A caddy for a pool robot rolls on two free wheels, and one axle carries both. Measured from the caddy's middle plane, the plastic tower holds it in 12.2 mm bores that end in bosses at 175.8 mm each side. The wheels have 12.2 mm bores too, and their hubs reach from 177 to 210 mm. A snap-on cap covers each hub, with its inside at 214.5 mm. Wheels must stay on over kerbs and come off for service once the cap is removed. Loaded with a wet robot, cable and supply, the caddy weighs about 280 N; take double for a kerb, at the wheel's middle, 198 mm out. It stands in chlorinated puddles. 12,000 a year.

Each wheel carries 140 N, or 280 N on a kerb, 22 mm outside its boss. That bends the axle with 6.2 N m. A 12 mm bar has a modulus of 170 mm³, so the stress is 36 MPa, and a plain rod of 316 stainless bears it easily. 316 also stands up to chlorinated puddles better than plated steel.

The bar runs straight through the tower, so the wheels line up without adjustment. Each end gets one groove on the lathe, 9 mm in diameter and 1.15 mm wide, for a standard E-clip just outside the hub. The groove lies beyond the wheel, where the bar no longer bends. A clip pulls off sideways, and either wheel then slides off.

The ends stand at 214.2 mm, which leaves 0.3 mm under the caps, and have 0.6 mm chamfers to enter the bores. Overall length is 428.4 mm.

Those 0.3 mm alone are too little. Each wheel can slide 1.2 mm inward to its boss and takes its cap along, so when both are pushed in, the bar's ends meet the caps 0.9 mm too early and can push them off. The bar can then slide another 1.35 mm before a clip meets its hub, so one end can reach 2.25 mm too far. Each cap is 3 mm thick there and has a 10 mm hole in its middle, just too small for the bar's 10.8 mm end face. The caps' designer is therefore asked to open that hole to 14 mm; the bar then passes freely, and its end stays at least 0.75 mm inside the cap's outer face. A shorter bar wouldn't do instead: each clip needs about 2 mm of full bar outside its groove, which has 2.35 mm before the chamfer, so only 0.35 mm could go.

CAD program (build123d, mm):

```python
"""Wheel axle."""

from build123d import *

WHEEL_GROOVE = (9, 1.15)
WHEEL_Y = 177
WHEEL_W = 42
CADDY_AXLE = 12
AXLE_CLIP_Y = WHEEL_Y + WHEEL_W - 9


def outline(corners):
    """A flat face through corners (u, v), rounded where a radius follows."""
    with BuildSketch() as sketch:
        Polygon(*[c[:2] for c in corners], align=None)
        for u, v, r in (c for c in corners if len(c) > 2 and c[2] > 0):
            fillet(sketch.vertices().sort_by_distance((u, v, 0))[0], r)
    return sketch.face()


def turned(corners):
    """Corners (r, z) revolved about z."""
    return Solid.revolve(Plane.XZ * outline(corners), 360, Axis.Z)


def axle_profile(d, clip_at, groove_d, groove_w):
    """Half of an axle with a groove for an E-clip: (radius, z) from the middle outward."""
    r, groove, end = d / 2, clip_at + 0.1, clip_at + 4.2
    return [(r, groove), (groove_d / 2, groove), (groove_d / 2, groove + groove_w), (r, groove + groove_w), (r, end - 0.6), (r - 0.6, end), (0, end)]


def grooved_axle(*sizes):
    half = axle_profile(*sizes)
    with BuildPart() as axle:
        add(turned([(r, -z) for r, z in half[::-1]] + half))
    return axle.part


result = grooved_axle(CADDY_AXLE, AXLE_CLIP_Y, *WHEEL_GROOVE)
```
